For a mecanum wheel that rolls on a 49 mm circle we need the soft surface of its rollers. There are nine, 40° apart, with axes at 45° to the axle that cross the wheel's middle plane at radius 20 mm. The wheel must roll smoothly as one roller hands over to the next. The tread sits on a nylon core shaped as a double cone: 5.8 mm across in the middle, 4.8 mm at the ends, 21.2 mm long. The core turns between two faces 21.6 mm apart, which the tread must not touch. It carries up to 3.7 N against the floor and 2.3 N along the roller's axis. It has to grip smooth indoor floors. 72,000 a year.

The rolling circle gives the barrel. Its middle must be 24.5 − 20 = 4.5 mm in radius. A neighbour takes over 20° further on, so the end must still reach the circle there. With a radius of 3.35 mm at 10.2 mm from the middle, the wheel's radius at hand-over is 20 cos 20° + 9.97 x 0.242 + 3.40 x 0.970 = 24.5 mm. One arc joins the three points.

I mould it in TPE straight over the core: soft enough to grip, and quick to make in this number. The core's double cone holds it against the pull along the axis, besides the bond.

The tread is 20.4 mm long, 0.4 mm shorter than the core at each end, so it stays at least 0.4 mm off the faces. Its edges are rounded to 0.3 mm. The mould parts round the middle, where the barrel is widest, and leaves a fine seam 0.04 mm high.

The part in build123d (millimetres):

```python
"""Roller tread. The barrel follows the wheel's round outline; a fine seam runs round its middle."""

from build123d import *

ROLLER_D, ROLLER_END_D, TREAD_L = 9, 6.7, 20.4
CORE_D = 5.8
CORE_END_D = 4.8
CORE_L = 21.2
SEAM_W, SEAM_H = 0.3, 0.04

end = TREAD_L / 2
with BuildPart() as tread:
    with BuildSketch(Plane.XZ) as section:
        with BuildLine():
            barrel = ThreePointArc((ROLLER_END_D / 2, -end), (ROLLER_D / 2 - SEAM_H, 0), (ROLLER_END_D / 2, end))
            Polyline(barrel @ 1, (0, end), (0, -end), barrel @ 0)
        make_face()
        fillet(section.vertices().group_by(Axis.X)[-1], 0.3)
        Polygon((ROLLER_D / 2 - 2 * SEAM_H, -SEAM_W), (ROLLER_D / 2, 0), (ROLLER_D / 2 - 2 * SEAM_H, SEAM_W), align=None)
        Polygon((0, -CORE_L / 2), (CORE_END_D / 2, -CORE_L / 2), (CORE_D / 2, 0), (CORE_END_D / 2, CORE_L / 2), (0, CORE_L / 2), align=None, mode=Mode.SUBTRACT)
    revolve(axis=Axis.Z)

result = tread.part
```
